- Closes the rear of a small air cylinder, seats the return spring, and stops the piston.
- Datum: the cylinder body's rear face. The seat is 17 mm across and ends at a shoulder 5.6 mm deep.
- An internal circlip holds the outer side, its inner face at 2.5 mm.
- Spring: 6.7 mm outside; its rear end must stand 3.9 mm from the datum.
- A soft ring on the piston, 7.2 to 10.2 mm across, strikes the inner side at 5.5 mm.
- Thrust up to about 140 N, 180 times a minute.
- The space behind the piston breathes through a port; no dust may enter round this closure.
- Removable at the bench. 4,000 a year.

Every feature is round about one axis, so it is turned from 6061-T6 bar and anodised.

The circlip and the piston's stopping point fix the thickness at 3 mm, which leaves 0.1 mm before the shoulder so that the circlip can always snap in. The diameter is 16.9 mm for a 17 mm seat.

A 15 x 1 mm O-ring keeps dust out. Its groove is 15.4 mm across, so the ring has 0.8 mm of height and is squeezed 20%. The groove is 1.4 mm wide in the middle of the edge, with a 0.8 mm land on each side.

The spring sits in a 7 mm pocket, 1.6 mm deep, which centres it and leaves a 1.4 mm floor. Around the pocket the face stays flat, because the soft ring lands there.

The model, in FreeCAD:

```python
"""Cap. Its outer face is z = 0."""

import FreeCAD as App
import Part
from FreeCAD import Vector

RECESS_D = 17
LEAD = 0.3  # chamfer wherever one piece is put into another
SLIDE_PLAY = 0.1  # half of it is taken up by the anodic coats
SPRING_HOLE_D = 7
CAP_D, CAP_T = RECESS_D - SLIDE_PLAY, 3
GASKET_GROOVE_D = 15.4
GASKET_GROOVE_W = 1.4
SPRING_SEAT_L = 1.6


def turned(points):
    """A solid of revolution about z, from a half section of (radius, z)."""
    corners = [Vector(x, 0, z) for x, z in points]
    face = Part.Face(Part.makePolygon(corners + corners[:1]))
    return face.revolve(Vector(0, 0, 0), Vector(0, 0, 1), 360)


def ring_groove(outer, root, start, width):
    """The four corners of a groove in a half section."""
    return [(outer / 2, start), (root / 2, start), (root / 2, start + width), (outer / 2, start + width)]


r, e = CAP_D / 2, LEAD
cap = turned([(0, 0), (r - e, 0), (r, e), *ring_groove(CAP_D, GASKET_GROOVE_D, (CAP_T - GASKET_GROOVE_W) / 2, GASKET_GROOVE_W),
              (r, CAP_T - e), (r - e, CAP_T), (0, CAP_T)])
cap = cap.cut(Part.makeCylinder(SPRING_HOLE_D / 2, SPRING_SEAT_L, Vector(0, 0, CAP_T - SPRING_SEAT_L)))

result = cap
Part.show(result)
```
